Two of these fingers hang from the jaws of a robot gripper and reach under its body to hold a block; 1,000 are needed a year. Measure from the seat on the jaw, level with the jaw's underside. M4 screws enter the jaw 8.5 and 40.5 mm up on the centre line, and 24.5 mm up at 15 mm to either side. Sleeves of 6 mm round the first two stand 1.8 mm out of the jaw.

At the lower end sit two hardened grip pads, 25 mm apart and centred 61.5 mm down, with their gripping faces 51.5 mm inboard of the seat. A pad is 9.9 mm square and 8 mm high, with an M4 thread in its back. Together the pads press with up to 213 N. The finger moves with the jaw on every stroke, so mass counts. Coolant and chips are present.

Stress is no problem: where the finger leaves the jaw, 213 N x 61.5 mm on a 40 x 19 mm section gives about 5 MPa. Weight decides, so it is 6061-T6, profiled lying on its side and left bright. The leg slopes inward at 30 degrees to a flat foot, with 20 mm radii in the inner corners.

A slot 10 mm wide and 2.5 mm deep across the foot stops both pads from turning. Their screws come from behind through 9 mm bores, deep enough for short M4 x 12 screws, which also takes out metal.

On the seat, two reamed holes take the sleeves. A relief 20 mm across and 16 mm deep between the screws removes about 14 g, and the jaw closes it against chips.

The part in FreeCAD (millimetres):

```python
"""Finger; its origin lies in the plane of its seat, level with its sole, 71 mm below the jaw's underside. Inboard is -X."""

import math
import FreeCAD as App
import Part
from FreeCAD import Vector

LEAD = 0.3  # lead-in of small seats
BODY_H = 49
BODY_Z = 71  # underside above the fingers' soles
SLEEVE_SEAT = 2
FINGER_SCREW_Y, FINGER_SCREW_Z, FINGER_SCREW_MID = 15, 16, BODY_H / 2
CENTRED_SCREWS = [(0, FINGER_SCREW_MID + s * FINGER_SCREW_Z) for s in (1, -1)]
FINGER_SCREWS = CENTRED_SCREWS + [(s * FINGER_SCREW_Y, FINGER_SCREW_MID) for s in (-1, 1)]
FINGER_SLEEVE = 6
SLEEVE_DRILL, SLEEVE_DRILL_DEPTH = 5.8, 2.6  # ahead of the reamer
FINGER_H, FINGER_W, FINGER_T = 116.5, 40, 19
FINGER_REACH, KNEE_Z, CRANK, FINGER_R, FINGER_EDGE = 46, 53.5, 30, 20, 0.5
FINGER_BLEND = 2  # radius on knee and heel
SLOPE = math.tan(math.radians(CRANK))
HEEL_X = FINGER_T - KNEE_Z * SLOPE
INNER_KNEE_Z = KNEE_Z + FINGER_T * math.tan(math.radians(CRANK / 2))
INNER_HEEL_X = (FINGER_T - INNER_KNEE_Z) * SLOPE
FINGER_OUTLINE = [(0, FINGER_H), (0, INNER_KNEE_Z), (INNER_HEEL_X, FINGER_T), (-FINGER_REACH, FINGER_T),
                  (-FINGER_REACH, 0), (HEEL_X, 0), (FINGER_T, KNEE_Z), (FINGER_T, FINGER_H)]
SCREW_HOLE, SCREW_BORE, SCREW_SUNK = 4.5, 8, 4.2  # counterbores for ISO 4762 M4
RELIEF_D, RELIEF_DEPTH = 20, 16  # between the screws, shut by the jaw; cuts the moving mass
INSERT = 10
INSERT_Y = 12.5
INSERT_Z = FINGER_T / 2
INSERT_SLOT = 2.5
INSERT_X = INSERT_SLOT - FINGER_REACH
INSERT_SCREW_BORE = 9
INSERT_SCREW_L, INSERT_SCREW_IN = 12, 4
INSERT_SCREW_X = INSERT_X + INSERT_SCREW_L - INSERT_SCREW_IN
RIGHT = Vector(1, 0, 0)
LEFT = Vector(-1, 0, 0)


def seat(p, d, depth, lead=LEAD):
    """A flat-bottomed bore with a lead-in."""
    bore = [Part.makeCylinder(d / 2, depth, p, RIGHT)]
    if lead:
        bore.append(Part.makeCone(d / 2 + lead, d / 2, lead, p, RIGHT))
    return bore


def screw_hole(p, bore, sunk):
    """A through hole with a counterbore, entered from the outboard side."""
    return [Part.makeCylinder(SCREW_HOLE / 2, FINGER_T + FINGER_REACH, p, LEFT),
            Part.makeCylinder(bore / 2, sunk, p, LEFT)]


def round_corners(shape, corners, radius):
    """Fillet the edges that run along Y through these corners of the outline."""
    places = [Vector(x, 0, z) for x, z in corners]
    edges = [e for e in shape.Edges if any(e.CenterOfMass.distanceToPoint(p) < 1e-4 for p in places)]
    return shape.makeFillet(radius, edges)


outline = [Vector(x, -FINGER_W / 2, z) for x, z in FINGER_OUTLINE]
side = Part.Face(Part.makePolygon(outline + outline[:1]))
finger = side.extrude(Vector(0, FINGER_W, 0))
finger = round_corners(finger, FINGER_OUTLINE[1:3], FINGER_R)
finger = round_corners(finger, FINGER_OUTLINE[5:7], FINGER_BLEND)
finger = finger.makeChamfer(
    FINGER_EDGE, [e for e in finger.Edges if abs(abs(e.CenterOfMass.y) - FINGER_W / 2) < 1e-4])

# slot and screws of the inserts
cuts = [Part.makeBox(2 * INSERT_SLOT, FINGER_W, INSERT,
                     Vector(-FINGER_REACH - INSERT_SLOT, -FINGER_W / 2, INSERT_Z - INSERT / 2))]
for s in (-1, 1):
    cuts += screw_hole(Vector(FINGER_T, s * INSERT_Y, INSERT_Z), INSERT_SCREW_BORE, FINGER_T - INSERT_SCREW_X)
# screws and sleeves toward the jaw
for y, z in FINGER_SCREWS:
    cuts += screw_hole(Vector(FINGER_T, y, BODY_Z + z), SCREW_BORE, SCREW_SUNK)
for y, z in CENTRED_SCREWS:
    cuts += seat(Vector(0, y, BODY_Z + z), SLEEVE_DRILL, SLEEVE_DRILL_DEPTH, lead=0)
    cuts += seat(Vector(0, y, BODY_Z + z), FINGER_SLEEVE, SLEEVE_SEAT)
cuts += seat(Vector(0, 0, BODY_Z + FINGER_SCREW_MID), RELIEF_D, RELIEF_DEPTH, lead=0)

for tool in cuts:
    finger = finger.cut(tool)

result = finger.removeSplitter()
Part.show(result)
```
